- Two push keys on top of a household robot, worked by a finger, pass each press on to a switch below.
- Heights are from the outer face of the top shell, downward negative. The shell is 3 mm thick.
- The shell has two round holes, 11.4 mm across and 18 mm apart.
- A circuit board lies below, with its upper face at −12.4 mm. Under the centre of each hole stands a switch 6 x 6 mm, with its top at −7.4 mm and 0.25 mm of travel.
- Bosses of the shell leave 43 mm of room along the line of the keys.
- Splashes and dust must not fall through the holes onto the board.
- Neither key may press its switch when untouched, and both must be easy to find by touch.
- 150,000 sets a year.

Both keys and their return springs can be one piece if it is rubber, so I choose compression-moulded silicone.

A skirt 9.4 mm high just fills the space between shell and board. It is trapped there and needs no fastening. It is 38 x 20 mm at the top, inside the 43 mm available. A 1 mm web across its top carries the keys, flexes when one is pressed, and closes both holes against splashes.

Each key is 11 mm across, which leaves 0.2 mm all round in its hole. A 3.4 mm plunger beneath stops 0.3 mm short of the switch, so the switch is free at rest. A full press takes 0.3 + 0.25 = 0.55 mm. The keys stand 0.8 mm proud, so they never sink below the shell.

The model, in CadQuery:

```python
"""Keys. z points up, and the shell's outer face, from which the brief counts heights, lies at z = 79 (TOP)."""

import cadquery as cq

DRAFT = 1
ROOF = 76
TOP = 79
BOARD_THICK = 1.6
KEY_PITCH = 18
KEY_D = 11
KEY_BOARD_Z = 65
KEY_SWITCH, KEY_PLAY, KEY_PROUD = 5, 0.3, 0.8  # tact switch C&K PTS645SH50, 6 x 6 x 5, 0.25 of travel

places, low = [(side * KEY_PITCH / 2, 0) for side in (1, -1)], KEY_BOARD_Z + BOARD_THICK

keys = (
    cq.Workplane("XY")
    .workplane(offset=-ROOF, invert=True)
    .slot2D(KEY_PITCH + 20, 20)
    .extrude(ROOF - low, taper=DRAFT)
)

cap = (
    cq.Workplane("XZ")
    .polyline([(0, ROOF), (KEY_D / 2, ROOF), (KEY_D / 2 - 0.1, TOP + KEY_PROUD), (0, TOP + KEY_PROUD)])
    .close()
    .revolve(360, (0, 0, 0), (0, 1, 0))
    .edges(">Z")
    .fillet(0.8)
)
for x, y in places:
    keys = keys.union(cap.translate((x, y, 0)))

pocket = (
    cq.Workplane("XY")
    .workplane(offset=low - 1)
    .slot2D(KEY_PITCH + 16.5, 16.5)
    .extrude(ROOF - low, taper=DRAFT)
)
keys = keys.cut(pocket)

pins = (
    cq.Workplane("XY")
    .workplane(offset=-(ROOF - 0.5), invert=True)
    .pushPoints(places)
    .circle(3.4 / 2)
    .extrude(ROOF - 0.5 - (low + KEY_SWITCH + KEY_PLAY), taper=DRAFT)
)
keys = keys.union(pins)

result = keys
```
